- End plate of a forklift's front leg. It ties the leg's hollow beam to the front wheel mounting.
- Datum: truck centreline x = 0, front y = 0, ground z = 0, in mm.
- A cover band lies in front, its rear face at y = 6. The leg's walls end at y = 18.
- Width x = 590 to 1,374. A deck plate lies on top at z = 332; the lower limit is z = 60.
- A mast track passes through at x = 590 to 650, from z = 200 up.
- The wheel, at x = 1,135 and y = 200, pushes up with 26 kN. A bulkhead at y = 481 shares this.
- A sensor with a flange 76 by 54 by 10 sits behind the band at x = 770, z = 258. A lamp's lead enters at x = 682, z = 258.
- 60 a year.

A 12 mm plate of S355 fills the space between band and leg walls exactly, so the band lies flat on it and the walls butt against its back.

The upper inner corner is notched 60 by 132 to let the track run through to the band. The sensor's flange sits within the plate's thickness, in an 84 by 60 window that leaves 4 and 3 mm round it. A 16 hole passes the lamp's lead.

The foot has an arch in front of the wheel, 340 wide at the bottom and 280 at the top, with R70 corners. That leaves 114 mm of height above it. The plate's share of the wheel load is 26 × 281 / 469 = 15.6 kN. Over 140 mm that gives 2.2 kN m, or 84 MPa, without help from the deck plate.

Everything is one laser-cut outline.

The part in CadQuery (millimetres):

```python
"""Nose plate, drawn flat: X is the truck's x, Y its height z; Z runs forward from the plate's back at y = 18."""

import cadquery as cq

BAY = 590  # half the clear width of the bay
SKIRT_Z = 60
BAND_Z = 215
LEDGE_Z = 342
FLOOR_T = 10
WALL_T = 12
UNDER_LEDGE = LEDGE_Z - FLOOR_T
END_WALL_X = 1374
ARCH_FOOT, ARCH_TOP = 340, 280
NOSE_Z = 258
NOSE_LAMP_X = 682
NOSE_SENSOR_X = 770
RAIL_W = 150
RAIL_H = 60
REACH_Z = 275
TRACK = 1135

rail_z = REACH_Z - RAIL_W / 2
arch_z = BAND_Z + 3

plate = (
    cq.Workplane("XY")
    .polyline([
        (BAY, SKIRT_Z),
        (TRACK - ARCH_FOOT / 2, SKIRT_Z),
        (TRACK - ARCH_TOP / 2, arch_z),
        (TRACK + ARCH_TOP / 2, arch_z),
        (TRACK + ARCH_FOOT / 2, SKIRT_Z),
        (END_WALL_X, SKIRT_Z),
        (END_WALL_X, UNDER_LEDGE),
        (BAY + RAIL_H, UNDER_LEDGE),
        (BAY + RAIL_H, rail_z),
        (BAY, rail_z),
    ])
    .close()
    .extrude(WALL_T)
    .edges("|Z")
    .edges(cq.selectors.BoxSelector(
        (TRACK - ARCH_TOP / 2 - 1, arch_z - 1, -1),
        (TRACK + ARCH_TOP / 2 + 1, arch_z + 1, WALL_T + 1),
    ))
    .fillet(70)
)

sensor_window = (
    cq.Workplane("XY")
    .center(NOSE_SENSOR_X, NOSE_Z)
    .rect(84, 60)
    .extrude(WALL_T)
    .edges("|Z")
    .fillet(8)
)
lamp_hole = cq.Workplane("XY").center(NOSE_LAMP_X, NOSE_Z).circle(16 / 2).extrude(WALL_T)

result = plate.cut(sensor_window).cut(lamp_hole)
```
